Eight stirring spindles stand in a 10 mm aluminium plate, driven by a belt above it. Design the housing that carries one spindle.

Heights count from the plate's top. The plate has a 32 mm bore and three M4 threads on a 43 mm circle. The spindle brings two 6001 bearings, 28 across and 8 wide: one from −4 to 4, the other from 73 to 81. Both inner rings are fixed on it, and it is 15 across between them. A wave washer, 1.4 high when fitted, must preload the pair from above with 40 N, held by a DIN 472 ring. A rubber V-ring on the spindle seals against the housing's underside at −6. The pulley begins at 88.

The belt pulls sideways with up to 210 N at height 102. The tool's tip, far below, must run true, so alignment matters more than strength. Yearly need: 1,200.

Alignment decides this part. Both bearing seats are a single 28 mm bore, cut in one pass from the top, so they can't be out of line. It is turned from aluminium 6061-T6, like the plate.

The lower outer ring rests on a shoulder that opens to 23 mm. The upper one is free to slide, so the wave washer on it loads both bearings through the spindle. The ring's groove, 29.4 across, starts at 82.4, just above the washer. The housing ends at 86, 2 below the pulley.

Outside, a 31.96 mm pilot centres it in the plate, and a flange 52 across and 5 thick takes the three screws. The underside closes to a 14 mm hole, which leaves a flat face for the V-ring.

The belt loads the upper bearing with 210 × 102 / 77 = 278 N. Just above the flange, the 34 mm barrel sees 278 × 72 / 2,084 = 10 MPa.

The part in OpenSCAD (millimetres):

```openscad
// Spindle housing. Its underside lies on z = 0, so the plate's top is at z = 6; the heights in the constants count from the machine's feet, with the plate's top at 657.

$fn = 96;
eps = 0.01;

PLATE_T = 10;
PAN_Z = 645;
SHELL_T = 2;
HEAD_Z = PAN_Z + SHELL_T;
HEAD_TOP = HEAD_Z + PLATE_T;
HOUSING_Z = 651;
HOUSING_TOP = 743;
HOUSING_PILOT = 32;
HOUSING_D = 34;
HOUSING_FLANGE = 52;
HOUSING_FLANGE_T = 5;
HOUSING_PCD = 43;
BEARING_D = 28;
BEARING_LAND = 23;
BEARING_T = 8;
BEARING_Z = [653, 730];
WAVE_H = 1.4;
RING_Z = BEARING_Z[1] + BEARING_T + WAVE_H;  // the upper outer ring slides in the housing, so that the wave washer preloads both bearings through the spindle
SLIP = 0.04;
CLEAR_M4 = 4.5;

function point(c) = [c[0] / 2, c[1]];
function toward(p, q, size) = p + size * (q - p) / norm(q - p);

// The half section of a round piece from [diameter, z] corners; a third number is a chamfer.
module half_section(corners) {
    n = len(corners);
    polygon([
        for (i = [0 : n - 1])
            let (c = corners[i],
                 p = point(c),
                 before = point(corners[(i + n - 1) % n]),
                 after = point(corners[(i + 1) % n]))
            each len(c) > 2 ? [toward(p, before, c[2]), toward(p, after, c[2])] : [p]
    ]);
}

module hole(d, depth) {
    translate([0, 0, -depth - eps])
        cylinder(d = d, h = depth + 2 * eps);
}

z = -HOUSING_Z;
top = HOUSING_TOP - HOUSING_Z;
d = HOUSING_PILOT - SLIP;
seat = BEARING_Z[0] + z;
flange = HEAD_TOP + z;
groove = RING_Z + z;  // groove for a DIN 472 ring 28

module housing() {
    difference() {
        rotate_extrude()
            half_section([
                [14, 0],
                [d, 0, 0.5],
                [d, flange],
                [HOUSING_FLANGE, flange, 0.3],
                [HOUSING_FLANGE, flange + HOUSING_FLANGE_T, 0.5],
                [HOUSING_D, flange + HOUSING_FLANGE_T],
                [HOUSING_D, top, 0.5],
                [BEARING_D, top, 0.5],
                [BEARING_D, groove + 1.3],
                [29.4, groove + 1.3],
                [29.4, groove],
                [BEARING_D, groove],
                [BEARING_D, seat],
                [BEARING_LAND, seat],
                [BEARING_LAND, seat - 0.5],
                [14, seat - 0.5]
            ]);
        for (k = [0 : 2])
            rotate([0, 0, 90 + k * 120])
                translate([HOUSING_PCD / 2, 0, flange + HOUSING_FLANGE_T])
                    hole(CLEAR_M4, HOUSING_FLANGE_T);
    }
}

housing();
```
